Four looms of cables and air tubes climb the back of a wet bench and turn forward through sleeves in its wall. Arms standing out from the wall hold them on the way.
- The wall is polypropylene, and its rear face is the datum.
- Loom diameters are 28.5, 22, 20.5 and 23 mm, in the order in which they turn off, lowest sleeve first. They must not cross.
- Each loom is fixed by cable ties up to 8 mm wide and can be released singly.
- The nearest loom's middle lies at least 60 mm from the wall, to leave it a bend.
- The highest arm stands midway between two sleeves of 50 mm outside diameter, one above the other at 90 mm centres.
- Load: 50 N downward at the outermost loom, for the looms' weight and a pull while tying.
- The place is a service corridor, with traces of acid vapour.
- 120 are needed a year.

The arm is a flat bar routed from 20 mm PP sheet, because it has to be welded to a polypropylene wall and bear acid vapour. It stands out 174 mm.

Five upright slots, 16 × 8.4 mm at 28 mm pitch, leave four bars between them. Each loom lies against the arm's side at one bar, and its tie passes through the slots on both sides, so one loom can be freed alone. The two thickest neighbours need 14.25 + 11 = 25.25 mm between centres, which leaves 2.75 mm. The loom that turns off first has the bar nearest the wall, 64 mm out, and so crosses none of the others.

The sleeves leave 90 - 50 = 40 mm of height. I use 36 mm, at least 2 mm clear of each. With 50 N at the last bar, 148 mm out, the root sees 50 × 148 / (20 × 36² / 6) = 1.7 MPa.

The outer corners are rounded to 8 mm.

The part in build123d (millimetres):

```python
"""Loom arm. Each loom is tied to the bar between two slots."""

from build123d import *

DEPTH = 1100
CORNER = 4
SLEEVE_X = -150
LOOMS = {"Air": 28.5, "Button": 22, "Signal": 20.5, "Mains": 23}
LOOM_ARM = ((SLEEVE_X + 11, SLEEVE_X + 31), (DEPTH, 1274), (-18, 18))
LOOM_LANES = range(1164, 1276, 28)
LOOM_SLOT = (16, 8.4)
SUB = Mode.SUBTRACT


def mid(ends):
    return (ends[0] + ends[1]) / 2


def size(ends):
    return ends[1] - ends[0]


def across(room):
    """The axis along which a board is thin."""
    return min((2, 1, 0), key=lambda k: size(room[k]))


def extent(room):
    return [ends for k, ends in enumerate(room) if k != across(room)]


def thick(room):
    return size(room[across(room)])


def datum(room):
    """A sketch plane that takes the bench's sizes and leaves the board lying flat, its corner at the origin."""
    u, v = extent(room)
    return Plane(origin=(-u[0], -v[0], 0))


def span(u, v, r=0, mode=Mode.ADD):
    with Locations((mid(u), mid(v))):
        if r:
            RectangleRounded(size(u), size(v), r, mode=mode)
        else:
            Rectangle(size(u), size(v), mode=mode)


with BuildPart() as part:
    with BuildSketch(datum(LOOM_ARM)) as side:
        span(*extent(LOOM_ARM))
        fillet(side.vertices().group_by(Axis.X)[-1], 2 * CORNER)
        with Locations((mid((LOOM_LANES[0], LOOM_LANES[-1])), 0)), GridLocations(LOOM_LANES.step, 0, len(LOOMS) + 1, 1):
            SlotOverall(*LOOM_SLOT, rotation=90, mode=SUB)
    extrude(amount=thick(LOOM_ARM))

result = part.part
```
